- Outer wall of a robot's round body, 400 mm in diameter and 661 mm high, between two covers. Heights are from its lower edge, angles from the rear.
- Lamp flaps at 0 and ±120°: 42.4° wide at 199.5 mm radius, 3 to 585 mm high. Each turns half round about an upright axis 165 mm from the centre.
- Removable panels at ±60°: 41.2° wide, 1.5 to 586 mm high.
- Front, hidden by a console from 99 mm upward: a 110 mm wide board and a computer come out between 122 and 551 mm; a stop button's block reaches in from 592 to 639 mm.
- Rail screws at 617.5 mm: two M5 at each of ±74.5°, 16 mm apart; two M3 at 0°, 8.8 mm apart, one above the other.
- Power button: 25 mm hole at 162°, 28 mm high.
- Radars at 645 mm look out through the wall.
- Lamp wiring inside; 150 a year.

Radars must see through the wall, which rules out metal, and lamp wiring behind it calls for a flame-retardant grade. So it is 3 mm ABS V0, painted white. A plain cylinder needs no forming tool: the sheet is cut flat with all its openings, bent hot round a drum and solvent-welded.

The seam lies at the front, where the console hides all but its lowest 99 mm. It joins a 28 mm bridge between the two front openings and 118 mm of wall below them.

A turning flap sets its window's width. The flap's corner swings on a 75.1 mm radius. With a 44.4° window the wall's inner edge is 76.4 mm from the pivot, so 1.3 mm remains. The panels only lift out, and 42° is enough for them.

All five windows run out through the lower edge and stop at 589 mm. Above them a band 72 mm high, open only at the front for the stop button, ties the strips together and carries radars and rail holes.

CAD program (CadQuery, mm):

```python
"""Body shell. z is the height above the floor, and the shell's lower edge lies at z = 353.1; +x is the rear."""

import math
import cadquery as cq

WALL = 3  # covers
BOND = 0.1
BODY_R = 200
BODY_Z = 353
DECK_Z = 1014
FLAP_ANGLES, BAY_ANGLES = (0, 120, -120), (-60, 60)
WINDOW_Z1, WINDOW_CORNER = 942, 4
FLAP_WINDOW_ARC, BAY_WINDOW_ARC = 44.4, 42
POWER_ANGLE, POWER_Z, POWER_HOLE = 162, 381, 25
RAIL_Z = 961
RAIL_H = 19.05
RAIL_POST_ANGLE = 74.5
FRONT_OPENING = (130, 471, 912)  # width and heights; control board and computer come out through it
STOP_OPENING = (150, 940)  # width, height


def sin(angle):
    return math.sin(math.radians(angle))


def cos(angle):
    return math.cos(math.radians(angle))


def polar(radius, angle):
    return radius * cos(angle), radius * sin(angle)


def arc_of(length, radius):
    return math.degrees(length / radius)


def outward(radius, angle, z):
    """A place on a round wall: z points out, x along the wall."""
    return cq.Plane(origin=(*polar(radius, angle), z), xDir=(*polar(1, angle + 90), 0), normal=(*polar(1, angle), 0))


def bore(plane, points, d, depth, above=0):
    """Cutters for plain holes, down from each point on the plane."""
    return cq.Workplane(plane).workplane(offset=above).pushPoints(points).circle(d / 2).extrude(-(depth + above))


def curved_plate(r0, r1, z0, z1, arc, corner=0.0):
    """A piece of a round wall about +x, with radial edges."""
    plate = (
        cq.Workplane("XZ")
        .moveTo(r0, z0)
        .lineTo(r1, z0)
        .lineTo(r1, z1)
        .lineTo(r0, z1)
        .close()
        .revolve(arc, (0, 0, 0), (0, 1, 0))
        .rotate((0, 0, 0), (0, 0, 1), -arc / 2)
    )
    if corner:
        plate = plate.edges("%LINE").edges("not |Z").fillet(corner)
    return plate


def body_window(z0, z1, arc, corner=WINDOW_CORNER):
    return curved_plate(BODY_R - 2 * WALL, BODY_R + WALL, z0, z1, arc, corner)


RAIL_END_SCREWS = [(outward(BODY_R, side * RAIL_POST_ANGLE, RAIL_Z + RAIL_H / 2), [(-8, 0), (8, 0)]) for side in (-1, 1)]
RAIL_MID_SCREWS = (outward(BODY_R, 0, RAIL_Z + RAIL_H / 2), [(0, -4.4), (0, 4.4)])
BODY_WINDOWS = [(a, BODY_Z - 10, WINDOW_Z1, FLAP_WINDOW_ARC) for a in FLAP_ANGLES] + [(a, BODY_Z - 10, WINDOW_Z1, BAY_WINDOW_ARC) for a in BAY_ANGLES]
BODY_WINDOWS += [(180, *FRONT_OPENING[1:], arc_of(FRONT_OPENING[0], BODY_R)), (180, STOP_OPENING[1], DECK_Z + 10, arc_of(STOP_OPENING[0], BODY_R))]
BODY_HOLES = [(*screws, 6.6) for screws in RAIL_END_SCREWS] + [(*RAIL_MID_SCREWS, 4)]
BODY_HOLES += [(outward(BODY_R, POWER_ANGLE, POWER_Z), [(0, 0)], POWER_HOLE)]


def make_body_shell():
    shell = (
        cq.Workplane("XY", origin=(0, 0, BODY_Z + BOND))
        .circle(BODY_R)
        .circle(BODY_R - WALL)
        .extrude(DECK_Z - BODY_Z - 2 * BOND)
    )
    for angle, z0, z1, arc in BODY_WINDOWS:
        shell = shell.cut(body_window(z0, z1, arc).rotate((0, 0, 0), (0, 0, 1), angle))
    for plane, points, d in BODY_HOLES:
        shell = shell.cut(bore(plane, points, d, 2 * WALL, 1))
    return shell


result = make_body_shell()
```
